A bench machine winds toroidal coils with a split ring that runs on rollers. To free the ring, the operator turns a quill inside a fixed barrel, which draws one roller back. This part is what the hand holds.
- Quill: 24 mm across, with a radial M6 thread 10.5 deep. The thread starts at a flat seat, 8.5 across, 10.5 from the quill's axis.
- Barrel: 42 outside, with a helical slot 8.2 wide whose ends, 8.1 wide, are the stops. The part runs in this slot and so guides the quill through 150° and 13.3 mm along its axis.
- It is fitted from outside, with the quill already in the barrel.
- Space is free to 70 mm from the axis over the whole swing.
- Allow 50 N from the hand.
- Dry workshop, used all day; 150 a year.

The slot decides the middle of the lever: a neck 8 mm across, with 0.2 of play across the slot and 0.1 at the stops. The neck is 24 long from the quill's seat, so it ends 13.5 outside the barrel. Only there does it widen, over a cone, to a grip 15 across and 10 long, its end rounded at 4 for the palm. Nothing thicker than the neck lies further in, so the lever screws in through the slot.

The M6 stud is 9 long and stays short of the thread's end. A relief behind the thread lets the shoulder sit flat. Medium threadlocker keeps the lever from working loose as it swings to and fro. If the quill jams, 50 N at the grip's middle bends the 4.6 mm relief with 50 × 38.3/9.56 = 200 MPa, which drawn free-cutting steel stands.

Every surface is round, so it is turned in one piece from 11SMnPb30 bar, then blackened.

The model, in build123d:

```python
"""Release lever. z = 0 is its shoulder, which sits 10.5 from the quill's axis; the grip points to +z."""

from build123d import *

COARSE = {3: 0.5, 4: 0.7, 5: 0.8, 6: 1, 8: 1.25}
LEVER_NECK = (8, 24)
LEVER_STUD_L = 9
LEVER_GRIP = (15, 32, 42)
CUT = Mode.SUBTRACT


def turned(profile, mode=Mode.ADD):
    """Revolves a closed profile of (diameter, z) about z."""
    revolve(Face(Wire.make_polygon([(d / 2, 0, z) for d, z in profile])), Axis.Z, mode=mode)


def relief(d, shoulder, side, pitch=None):
    """The groove in which a thread ends; side is the way from the shoulder to the thread."""
    p = pitch or COARSE[d]
    root = d - 1.4 * p
    turned([(root, shoulder), (root, shoulder + 1.3 * side * p), (d, shoulder + 2 * side * p), (d, shoulder)], CUT)


tip, (neck, neck_l), (grip, start, top) = -LEVER_STUD_L, LEVER_NECK, LEVER_GRIP
with BuildPart() as p:
    turned([(0, tip), (4.6, tip), (6, tip + 0.7), (6, 0), (neck, 0), (neck, neck_l), (grip, start), (grip, top), (0, top)])
    relief(6, 0, -1)
    fillet(p.edges().filter_by(GeomType.CIRCLE).sort_by(Axis.Z)[-1], 4)

result = p.part
```
